Background: a service door in the side wall of a control cabinet. It folds down on two hidden hinges and must stay where it is left.

Requirements, with x from the column's axis and z from the floor:
- Opening in the 2 mm side wall: x -13 to 542, z 201 to 637, corners R22. Its upper corner at high x is cut by a straight line from (441, 637) to (542, 561).
- The door closes flush with the wall, against a frame that laps 8 mm behind its sides and top.
- Hinges are welded to its back at x 90 and 440, with pivots at z 180. Their friction holds 12 N·m in all.
- Latch, 0.13 kg: threaded barrel Ø20 at (205, 589), lock boss Ø16 at (260, 589).
- Protective earth, since the cabinet holds 230 V: a stud M6x12 is welded to the door's back at (495, 250), and takes the earth wire.
- Hands grip the edges.
- Indoor dust, powder coated after welding.
- 300 pieces a year.

The hinges decide the thickness. Lying open, a 2 mm steel door of 3.7 kg pulls with 3.7 x 9.81 x 0.236 = 8.6 N·m, and the latch adds 0.5. That is 9 against the 12 N·m of friction, so the door stays put. A 3 mm sheet would make about 13 N·m and drop. Two millimetres also lie flush with the wall when the door rests on its frame.

The door stays a flat sheet without flanges, since the frame backs its sides and top, and flanges would foul it.

The outline follows the opening at a 2 mm gap: 551 x 432 mm with 20 mm corners and the same slanting cut. The holes for barrel and lock boss are 20.5 and 16.5 mm; the second one keeps the latch from turning.

DC01 welds to the hinges and the earth stud, and coats well. The stud is masked from the powder, so that the earth wire's terminal meets bare metal. The part is only laser cut, with its edges broken 0.3 mm all round.

CAD program (OpenSCAD, mm):

```openscad
// Door, drawn lying flat: x is the brief's x, y its height z over the floor, and z = 0 the door's back.

$fn = 96;

EDGE_BREAK = 0.3;
SLOPE = 37;
SKIN_T = 2;
DOOR_X = [-11, 540];
DOOR_Z = [203, 635];
DOOR_CUT = 100;
DOOR_CORNER = 20;
LATCH_AT = [205, 589];
LOCK_X = 55;
LOCK_BOSS_D = 16;
LATCH_THREAD_D = 20;
eps = 0.25;

module door_outline(inset = 0) {
    offset(r = DOOR_CORNER - inset)
        offset(delta = -DOOR_CORNER)
            polygon([
                [DOOR_X[0], DOOR_Z[0]],
                [DOOR_X[1], DOOR_Z[0]],
                [DOOR_X[1], DOOR_Z[1] - DOOR_CUT * tan(SLOPE)],
                [DOOR_X[1] - DOOR_CUT, DOOR_Z[1]],
                [DOOR_X[0], DOOR_Z[1]]
            ]);
}

// The sheet, with its edges broken on both sides.
module skin() {
    hull() {
        linear_extrude(SKIN_T)
            door_outline(EDGE_BREAK);
        translate([0, 0, EDGE_BREAK])
            linear_extrude(SKIN_T - 2 * EDGE_BREAK)
                door_outline();
    }
}

module door_holes() {
    translate([LATCH_AT[0], LATCH_AT[1], -eps]) {
        cylinder(d = LATCH_THREAD_D + 0.5, h = SKIN_T + 2 * eps);
        translate([LOCK_X, 0, 0])
            cylinder(d = LOCK_BOSS_D + 0.5, h = SKIN_T + 2 * eps);
    }
}

difference() {
    skin();
    door_holes();
}
```
